This beam carries the blades of an underwater cutter between two cage rails that leave 906 mm. All positions are from its middle, to both sides. Seven M6 bolts from below hold the blades, at 0, 125, 250 and 375 mm. Guards are screwed on from above with M6 at 50, 175, 275 and 400 mm. M6 bolts pass through from the front into the drive case at 62 and 90 mm, and into the cage's hangers at 415 and 435 mm. Net battens are screwed to the back with M6 at 162.5, 262.5 and 362.5 mm. The guards' fins stand 30.5 mm ahead of the case's face. If the cutter catches on a rock, the full tow load of 1 kN pushes back on the middle. Sea water; ten a year.

Everything bolts to plain faces, so a flat bar is enough: 6061-T6, 30 × 20 mm, sawn to 892 mm, drilled and tapped in a jig, then anodised against the sea. It leaves 7 mm to each rail.

The 30 mm side lies front to back, in the direction of the blow, and still clears the fins. With 1 kN in the middle and the hangers' inner bolts 830 mm apart, the worst section is at the case bolts 62 mm out. Their 6.6 mm holes leave 13.4 of the 20 mm height: 500 N × 353 mm / 2,010 mm³ = 88 MPa, well below the alloy's yield, even without help from the case.

Upright holes are tapped right through, and hold their screws by 12 to 14 mm of thread. The batten holes are tapped 16 mm deep from the back and lie 4 mm above mid height. No two neighbouring holes are closer than 12 mm, so metal remains between them.

The model, in build123d:

```python
"""Spine."""

from collections import namedtuple
from build123d import *

X = Vector(1, 0, 0)
Y = Vector(0, 1, 0)
Z = Vector(0, 0, 1)
PITCH = {3: 0.5, 4: 0.7, 5: 0.8, 6: 1, 8: 1.25, 10: 1.5}
CLEAR = {4: 4.5, 6: 6.6, 8: 9}
Bore = namedtuple("Bore", "at along d depth tap tap_depth ream", defaults=(0, 0, 0))


def tapped(at, along, m, depth, through=False):
    return Bore(Vector(at), along, round(m - PITCH[m], 1), depth + (0 if through else 3 * PITCH[m]), m, depth)


def crosswise(centre, along, across, d, ream=False):
    """A hole right through something that is so much across."""
    return Bore(Vector(centre) - along * (across / 2), along, d - 0.2 * ream, across, ream=d * ream)


BLADE_T = 2.5
FILM = 0.04
TOOTH_ROOT = -73
BAR_BACK = -43
SPINE_L = 892
SPINE_H = 20
WEAR_T = 2
WEAR_Z = BLADE_T + 1.5 * FILM
SPINE_Z = WEAR_Z + WEAR_T
SPINE_W = BAR_BACK - TOOTH_ROOT
SPINE_MID = SPINE_Z + SPINE_H / 2
BLADE_BOLTS, CASE_BOLTS, HANGER_BOLTS = [125 * k for k in range(-3, 4)], (-90, -62, 62, 90), (415, 435)
FIN_PITCH = 25
FINS = 9
GUARD_SCREW = 62.5
GUARD_L = FINS * FIN_PITCH
GUARDS = [GUARD_L * (k - 1.5) for k in range(4)]
NET_BATTEN = (250, 3, 100)
BATTEN_Z = SPINE_Z + SPINE_H - 6
SPINE_BATTEN = 262.5


def rod(at, along, d, length, mode=Mode.ADD):
    add(Solid.make_cylinder(d / 2, length, Plane(Vector(at), z_dir=along)), mode=mode)


def hole(at, along, d, depth):
    rod(at, along, d, depth, Mode.SUBTRACT)


def drill(bores):
    for b in bores:
        hole(b.at, b.along, b.ream or b.d, b.depth)
        if b.tap:
            hole(b.at, b.along, b.tap, b.tap_depth)


def about(size, middle=0):
    return middle - size / 2, middle + size / 2


def batten_holes(batten):
    _, count, pitch = batten
    return [pitch * (k - (count - 1) / 2) for k in range(count)]


SPINE_BORES = [*(tapped((x, 0, -SPINE_H / 2), Z, 6, SPINE_H, through=True) for x in BLADE_BOLTS),
               *(tapped((x + dx, 0, SPINE_H / 2), -Z, 6, SPINE_H, through=True) for x in GUARDS for dx in about(2 * GUARD_SCREW)),
               *(crosswise(X * x, Y, SPINE_W, CLEAR[6]) for x in (*CASE_BOLTS, *HANGER_BOLTS, *(-x for x in HANGER_BOLTS))),
               *(tapped((middle + x, SPINE_W / 2, BATTEN_Z - SPINE_MID), -Y, 6, 16) for middle in about(2 * SPINE_BATTEN) for x in batten_holes(NET_BATTEN))]

with BuildPart() as piece:
    Box(SPINE_L, SPINE_W, SPINE_H)
    drill(SPINE_BORES)

result = piece.part
```
